Inside a robot's thigh, this part carries the knee drive and passes its torque, 160 Nm at peak, to the thigh's two halves. Positions are (y back, z up) from the hip axis.

- Drive: centre (0, -132), Ø114, pilot Ø82, six M4 on Ø106 at 0, 45, 135, 180, 225 and 315° from y.
- Thigh posts, M5, one from each half: (-56, -75), (72, -75), (-53, -188), (-50, -246).
- 4 mm dowels: (-46, -75), (62, -75).
- Lead guide, M3 screws: (±32, -75). Lead bracket, M3: (19.8, -194.9), (25.1, -189.6); its 9 mm square post stands at (13.8, -200.9).
- A plug coupling, 40 along y and 8.5 high, centred at (-24, -200), held by two 3.6 mm cable ties 22 mm apart.

The crank's pin heads sweep to 42 mm radius, 4.2 mm in front of the drive's mounting face. Left and right legs use the same part; 400 a year.

Everything here lies in one plane, so a flat plate does it: laser cut from 6061, with the dowel holes and pilot bore finished by machining and the M3 holes tapped.

The pin heads settle the thickness. 4 mm leaves them 0.2 mm of air. It is also strong enough: if the two dowels, 108 mm apart, took all the torque, each would see 160 / 0.108 = 1.5 kN, or 93 MPa of bearing pressure in the plate. The clamped posts share that.

The outline is a Ø120 disc with tapering arms to the posts and screw places. A lobe runs down to the coupling. It has two slots above the coupling, and the ties pass through these and round the lobe's lower edge. All holes go straight through, so neither face is special and the plate fits either leg.

CAD program (CadQuery, mm):

```python
"""Knee plate, drawn flat: x runs back and y up from the hip axis, and z through the thickness. Carries the knee drive, the lead guide, the lead bracket and, on a lobe, the plug coupling; it is clamped between the posts of the two thigh halves."""

import math
import cadquery as cq

LARGE_DIAMETER = 114
MODULE_PILOT = 82
MOUNT_CIRCLE, MOUNT_ANGLES = 106, (45, 90, 135, 225, 270, 315)  # M4, in the drive's face
PLAY = 0.04
COUPLING = (40, 22, 8.5)
TIE = (3.6, 1)
CLEAR = {2.5: 2.9, 3: 3.4, 4: 4.5, 5: 5.5, 6: 6.6}  # ISO 273 medium
KNEE_MOTOR = (0, -132)
KNEE_PLATE_T = 4
THIGH_POSTS = [(-56, -75), (72, -75), (-53, -188), (-50, -246)]  # they also hold the knee motor's plate
THIGH_DOWELS = [(-46, -75), (62, -75)]
LOWER_COUPLING = (-24, -200)
TIE_SPAN = 22
GUIDE_SCREWS = [(32, -75), (-32, -75)]
BRACKET_AT, BRACKET_ANGLE, BRACKET_POST, BRACKET_SCREWS = (8.1, -206.6), 45, 9, (16.5, 24)  # the lead bracket's clip, and the way to its post and that post's screws
POST_D = 13


def polar(r, angle, centre=(0, 0)):
    return centre[0] + r * math.cos(math.radians(angle)), centre[1] + r * math.sin(math.radians(angle))


def oblong(a0, a1, b0, b1, radius):
    return (
        cq.Workplane("XY")
        .moveTo((a0 + a1) / 2, (b0 + b1) / 2)
        .rect(a1 - a0, b1 - b0)
        .extrude(KNEE_PLATE_T)
        .edges("|Z")
        .fillet(radius)
    )


def lever(a, ra, b, rb):
    """Two circles and their common tangents."""
    way = math.degrees(math.atan2(b[1] - a[1], b[0] - a[0]))
    spread = math.degrees(math.acos((ra - rb) / math.dist(a, b)))
    return (
        cq.Workplane("XY")
        .moveTo(*polar(ra, way + spread, a))
        .threePointArc(polar(ra, way + 180, a), polar(ra, way - spread, a))
        .lineTo(*polar(rb, way - spread, b))
        .threePointArc(polar(rb, way, b), polar(rb, way + spread, b))
        .close()
        .extrude(KNEE_PLATE_T)
    )


def mount_holes(start=0, centre=(0, 0)):
    return [polar(MOUNT_CIRCLE / 2, start + angle, centre) for angle in MOUNT_ANGLES]


def bracket_screws():
    return [polar(reach, BRACKET_ANGLE, BRACKET_AT) for reach in BRACKET_SCREWS]


def tie_slots(y):
    """Where the two ties of a coupling pass, along y."""
    return [(at - TIE[0] / 2 - 0.7, at + TIE[0] / 2 + 0.7) for at in (y - TIE_SPAN / 2, y + TIE_SPAN / 2)]


(y, z), edge = LOWER_COUPLING, COUPLING[2] / 2
piece = cq.Workplane("XY").moveTo(*KNEE_MOTOR).circle((LARGE_DIAMETER + 6) / 2).extrude(KNEE_PLATE_T)
for post in THIGH_POSTS[:3]:
    piece = piece.union(lever(KNEE_MOTOR, 46, post, 8))
piece = piece.union(lever(THIGH_POSTS[2], 8, THIGH_POSTS[3], POST_D / 2))
for spot in (*GUIDE_SCREWS, *bracket_screws(), polar(BRACKET_POST, BRACKET_ANGLE, BRACKET_AT)):
    piece = piece.union(lever(KNEE_MOTOR, 40, spot, 6))
piece = piece.union(oblong(y - TIE_SPAN / 2 - 6, y + TIE_SPAN / 2 + 6, z - edge, KNEE_MOTOR[1], 2))
for ends in tie_slots(y):
    piece = piece.cut(oblong(*ends, z + edge, z + edge + TIE[0], 0.5))

for points, diameter in (
    ([KNEE_MOTOR], MODULE_PILOT),
    (mount_holes(90, KNEE_MOTOR), CLEAR[4]),
    (THIGH_POSTS, CLEAR[5]),
    (THIGH_DOWELS, 4 + PLAY),
    (GUIDE_SCREWS + bracket_screws(), 3),  # threaded
):
    piece = piece.cut(cq.Workplane("XY").pushPoints(points).circle(diameter / 2).extrude(KNEE_PLATE_T))

result = piece
```
